A 100 W motor lies across a robot's forearm and drives the wrist by a small belt. It needs a carrier that can be slid and then clamped, 1,500 a year.

Origin on the motor's axis at its flange face, x away from the driven pulley, z along the shaft. Motor: 40 square, spigot Ø30 × 2.5, two M3 clearance holes on Ø46 at 45° and 225°, flange 5 thick, screwed from behind.

The forearm has a milled face at z = 0, from x = −27 to 36 and y ±34, open in the middle for the motor, with M3 threads at (±14, ±27). A fixed block begins at x = 28. Its M3 jack screw, on the line y = 0, z = 2.5, pulls the carrier toward +x and ends at x = 20.

Belt pull is up to 50 N; travel ±1.5 mm. Clean and dry.

The jack screw fixes the thickness: it pulls on the edge at z = 2.5, so a 5 mm plate puts its thread in mid-thickness, with 1 mm of steel on either side. In steel that is enough for a 50 N belt; the clamping screws, not the jack, hold the setting afterwards.

The plate is a 48 × 64 rectangle with R3 corners. It stays on the milled face throughout its travel, and 4 mm short of the block in the middle position. The jack screw then has 4 mm of thread in the edge.

A Ø30.3 hole takes the spigot. Four slots, 3.6 wide with 3 mm between end centres, allow the ±1.5 mm. The motor's two M3 threads go right through.

Outline, hole and slots are laser cut from S235. The three threads are drilled and tapped in a jig; then the plate is tumbled and zinc plated.

The model, in CadQuery:

```python
"""J5 motor plate."""

import cadquery as cq

CLEAR = {2.5: 3, 3: 3.4, 4: 4.5, 5: 5.5, 6: 6.6, 8: 9}

spigot, pcd, screws, motor_m = 30, 46, 2, 3  # J5
THICK_PLATE = 5
SLOT_TRAVEL = 3
J5_PLATE, J5_PLATE_SLOTS = (48, 64), [(x, y) for x in (-14, 14) for y in (-27, 27)]

thickness = THICK_PLATE
slots = J5_PLATE_SLOTS
m = 3
width = CLEAR[m] + 0.2

plate = (
    cq.Workplane("XY")
    .rect(*J5_PLATE)
    .extrude(thickness)
    .edges("|Z")
    .fillet(3)
)

motor_seat = cq.Workplane("XY").circle((spigot + 0.3) / 2).extrude(thickness)
plate_slots = (
    cq.Workplane("XY")
    .pushPoints(slots)
    .slot2D(SLOT_TRAVEL + width, width)
    .extrude(thickness)
)
motor_threads = (
    cq.Workplane("XY")
    .polarArray(pcd / 2, 45, 360, screws)
    .circle(motor_m / 2)
    .extrude(thickness)
)
jack_thread = (
    cq.Workplane("YZ", origin=(J5_PLATE[0] / 2, 0, THICK_PLATE / 2))
    .circle(3 / 2)
    .extrude(-9)
)

result = plate.cut(motor_seat).cut(plate_slots).cut(motor_threads).cut(jack_thread)
```
